- Stands beside a 26 mm wide pilot's camera in a quadcopter's nose. It holds the camera by one M2 screw, lets it tilt, and shields its flank.
- Datum: that screw's axis. The floor's upper face is 16 mm below it, the roof's underside 16 mm above.
- Floor slot: 5.6 x 1.7 mm, centred 3.45 mm behind the screw; floor 2 mm thick.
- Roof slot: 4.3 x 1.7 mm, centred 5.6 mm behind; roof 1.6 mm thick.
- An arm lies on the floor, 4 mm high, and comes to 6.9 mm behind the screw.
- A circuit board's edge is 12.2 mm behind the screw.
- Floor and roof are screwed towards each other elsewhere; this part should need no fastener of its own to stand.
- Gate strikes and wet grass. 4,000 a year.

With no fastener allowed, the plate is held by its own height. Its shoulders are 32.08 mm apart in a 32 mm gap, so the roof's screws spring the plates over it and nip it. A tab at each end enters its slot. The lower tab is 5.5 mm long and the upper 4.2 mm, so the plate can't go in upside down.

It is routed from 1.6 mm FR4, which fits the 1.7 mm slots. A round relief at each tab's root lets the shoulder seat flat.

The foot's rear edge stays 6.2 mm behind the screw and clears the arm's slanting edge by about 0.5 mm, measured square to it. Above the arm the plate widens to 10 mm behind, which covers more of the camera and still leaves 2.2 mm to the board. In front it bulges round the 2.2 mm pivot hole. The camera's screw, tightened there, clamps the tilt.

The model, in FreeCAD:

```python
"""Camera side plate. Shields the camera's flank; the camera pivots in the hole, and its screw clamps the tilt.

Drawn lying flat, about the screw's axis: x is up and y is rearward when it stands in the nose.
"""

import math
import FreeCAD as App
import Part
from FreeCAD import Vector

ARM_T = 4
PLATE_T = 2  # the floor
THIN_T = 1.6  # this plate and the roof
M2_HOLE = 2.2
NIP = 0.04  # each shoulder stands so far into the plate that it bears on, which the screws spring over it
TAB_LEAD = 0.4  # lead-in at a tab's corners
RELIEF_R = 0.85
BUTTON_H = 1.65
POST_L = 28
Z_BOTTOM = BUTTON_H
Z_ARM = Z_BOTTOM + PLATE_T
Z_POST = Z_ARM + ARM_T
Z_TOP = Z_POST + POST_L
CAMERA_Z = (Z_ARM + Z_TOP) / 2
CAMERA_SHOULDER = Z_TOP - CAMERA_Z + NIP
CAMERA_BACK, CAMERA_TAB, CAMERA_TAB_L = 7.7, 4.2, 1.9
SIDE_FRONT = -3.5
FOOT_BACK, FOOT_TAB = 6.2, 5.5  # the foot stands clear of the arm
SIDE_BACK_EDGE = [(15, CAMERA_BACK, 3), (11, 10, 8), (1, 10, 10), (-6, FOOT_BACK, 10)]
SIDE_FRONT_EDGE = [(-5.5, SIDE_FRONT, 8), (0, -5.9, 5), (5.5, SIDE_FRONT, 8)]


def outline(corners):
    """A face through the corners (anticlockwise), each rounded to its radius; a corner without one gets a relief in the shoulder."""
    points = [Vector(x, y, 0) for x, y, r in corners]
    arcs = []
    for k, (x, y, r) in enumerate(corners):
        point = points[k]
        if r:
            before = (points[k - 1] - point).normalize()
            after = (points[(k + 1) % len(points)] - point).normalize()
            half = before.getAngle(after) / 2
            reach = r / math.tan(half)
            inward = (before + after).normalize()
            arcs.append((point + before * reach, point + inward * (r / math.sin(half) - r), point + after * reach))
        else:
            middle = Vector(x - math.copysign(RELIEF_R, x), y - RELIEF_R, 0)
            low = Vector(x, y - 2 * RELIEF_R, 0)
            arcs.append((low, middle, point) if x > 0 else (point, middle, low))
    edges = []
    for k, (start, middle, end) in enumerate(arcs):
        edges.append(Part.LineSegment(arcs[k - 1][2], start).toShape())
        edges.append(Part.Arc(start, middle, end).toShape())
    return Part.Face(Part.Wire(edges))


def tabbed_upright(front, back_edge, front_edge, foot=(CAMERA_BACK, CAMERA_TAB)):
    """The outline of a plate that is nipped between bottom and top plate, with a tab in each; foot: the lower tab's back and length."""
    ends = []
    for way, (back, tab) in ((1, (CAMERA_BACK, CAMERA_TAB)), (-1, foot)):
        shoulder, tip = way * CAMERA_SHOULDER, way * (CAMERA_SHOULDER + CAMERA_TAB_L)
        ends.append([(shoulder, front, TAB_LEAD), (shoulder, back - tab, 0), (tip, back - tab, TAB_LEAD), (tip, back, TAB_LEAD)])
    return outline([*ends[0], *back_edge, *reversed(ends[1]), *front_edge])


edge = tabbed_upright(SIDE_FRONT, SIDE_BACK_EDGE, SIDE_FRONT_EDGE, foot=(FOOT_BACK, FOOT_TAB))
plate = edge.extrude(Vector(0, 0, THIN_T))
plate = plate.cut(Part.makeCylinder(M2_HOLE / 2, THIN_T + 2, Vector(0, 0, -1)))

result = plate
Part.show(result)
```
